When a grower fills the spray tank, leaves and lumps of powder must stay out. This part catches them and lifts out by hand for rinsing. One per machine, 2,000 a year.

It hangs in a threaded ring with a bore of 149 mm and a flat top face, which is the datum. The lid closes 2 mm above that face. The lid's gasket begins at 178 mm diameter and must not be disturbed. A vent in the lid, with a nut 42 mm across its corners, reaches 5 mm below the datum in the middle. Below the ring there is free depth.

Water comes from a hose at up to 80 l/min and should not spill over. A finer strainer follows at the tank's outlet, so only pieces thicker than 2 mm matter here. Pesticides and sunlight reach it.

It is a cup with a rim and, in its middle, a post to lift it by. It is moulded in UV-stabilised polypropylene, which stands the chemicals and the sunlight, with an even 2 mm wall. The rim is also 2 mm thick, as much as the lid leaves, and 159 mm across, so it rests on the ring and stays clear of the gasket.

The outside tapers from 146 mm at the top to 132 mm at the floor. So it drops into the 149 mm bore easily, comes out without jamming, and leaves the mould without slides.

All openings are in the floor, 110 mm down: 24 radial slots, 2 mm wide and 39 mm long, and between them 24 more, 27 mm long, 3,170 mm² together. With 100 mm of water above them they pass about 0.6 × 1.4 m/s × 3,170 mm², or 160 l/min, twice what the hose brings, while they are clean. The closed side wall keeps what has been caught inside when the basket is lifted. Slots in the wall would have needed slides in the mould.

A plain cup with a flat rim would miss three needs.

Air must leave. With the lid off, this mouth is the tank's only way out for air, and a flat rim and the flooded slots would close it. The air would have to bubble up against the water, which would back up and could spill at less than 80 l/min. So the wall leaves 1.5 mm all round in the bore, and the rim's underside has 12 grooves from the wall to the edge, 20 mm wide and 1 mm deep. Through their 240 mm² the air leaves at 5.6 m/s, which takes less than 10 mm of water.

Leaves settle on the slots. With the 24 long ones alone, 1,870 mm², the basket would pass only 99 l/min even when full to the brim, 110 mm deep, so it would spill once a fifth of them were covered. With the short ones, which lie from 30 to 57 mm off the axis, nearly half may be covered, even after the air has taken its 10 mm of water.

A gloved hand would find no hold, as the rim lies on the ring and the wall is smooth. So the floor has a post in its middle to lift by, hollow from below with a 2 mm wall, 32 mm across at its foot and narrowing upward by 1° a side. It has about 50 mm of room round it for the fingers. It ends 12 mm below the datum, 7 mm clear of the vent, and needs no slides either.

CAD program (FreeCAD, mm):

```python
"""Fill basket."""

import math
import FreeCAD as App
import Part
from FreeCAD import Vector

RING_BORE = 149
ORIGIN = Vector(0, 0, 0)
Z_AXIS = Vector(0, 0, 1)


def outline(corners):
    """A face in the XZ plane through corners (x, z) or (x, z, radius)."""
    points = [Vector(c[0], 0, c[1]) for c in corners]
    joints, arcs = [], []
    for k, c in enumerate(corners):
        here = points[k]
        if len(c) > 2 and c[2] > 0:
            before = (here - points[k - 1]).normalize()
            after = (points[(k + 1) % len(points)] - here).normalize()
            half_turn = before.getAngle(after) / 2
            trim = c[2] * math.tan(half_turn)
            start, end = here - before * trim, here + after * trim
            middle = here + (after - before).normalize() * (c[2] / math.cos(half_turn) - c[2])
            joints.append((start, end))
            arcs.append(Part.Arc(start, middle, end).toShape())
        else:
            joints.append((here, here))
            arcs.append(None)
    edges = []
    for k, arc in enumerate(arcs):
        edges.append(Part.LineSegment(joints[k - 1][1], joints[k][0]).toShape())
        if arc:
            edges.append(arc)
    return Part.Face(Part.Wire(edges))


def beside(corners, gap):
    """The line that runs at a gap to the left of the given one, with concentric radii."""
    out = []
    for k, c in enumerate(corners):
        here = Vector(c[0], c[1], 0)
        before = (here - Vector(corners[k - 1][0], corners[k - 1][1], 0)).normalize() if k else None
        if k < len(corners) - 1:
            after = (Vector(corners[k + 1][0], corners[k + 1][1], 0) - here).normalize()
        else:
            after = before
        before = after if before is None else before
        point = here + Z_AXIS.cross(before + after) * (gap / (1 + before.dot(after)))
        radius = [max(c[2] - gap * math.copysign(1, before.cross(after).z), 0.3)] if len(c) > 2 else []
        out.append((point.x, point.y, *radius))
    return out


def walled(corners, wall):
    return [*corners, *reversed(beside(corners, wall))]


def lathe(profile):
    """Revolves (radius, z) corners about z."""
    return outline(profile).revolve(ORIGIN, Z_AXIS, 360)


def repeat(solid, count, first=0):
    return [solid.rotated(ORIGIN, Z_AXIS, first + 360 * k / count) for k in range(count)]


WALL_TOP = RING_BORE / 2 - 1.5  # the air rises through this gap
# Underside and outside, from the hollow of the lifting post to the rim
BASKET = [(0, -14), (12.3, -14, 2), (14, -110, 3), (66, -110, 8), (WALL_TOP, 0, 0.5), (RING_BORE / 2 + 5, 0)]

basket = lathe(walled(BASKET, 2))
slot = Part.makeBox(39, 2, 4, Vector(18, -1, -111))
basket = basket.cut(repeat(slot, 24))
short_slot = Part.makeBox(27, 2, 4, Vector(30, -1, -111))
basket = basket.cut(repeat(short_slot, 24, 7.5))
# lets the air out under the rim
groove = Part.makeBox(80 - WALL_TOP, 20, 2, Vector(WALL_TOP, -10, -1))
basket = basket.cut(repeat(groove, 12))

result = basket.removeSplitter()
Part.show(result)
```
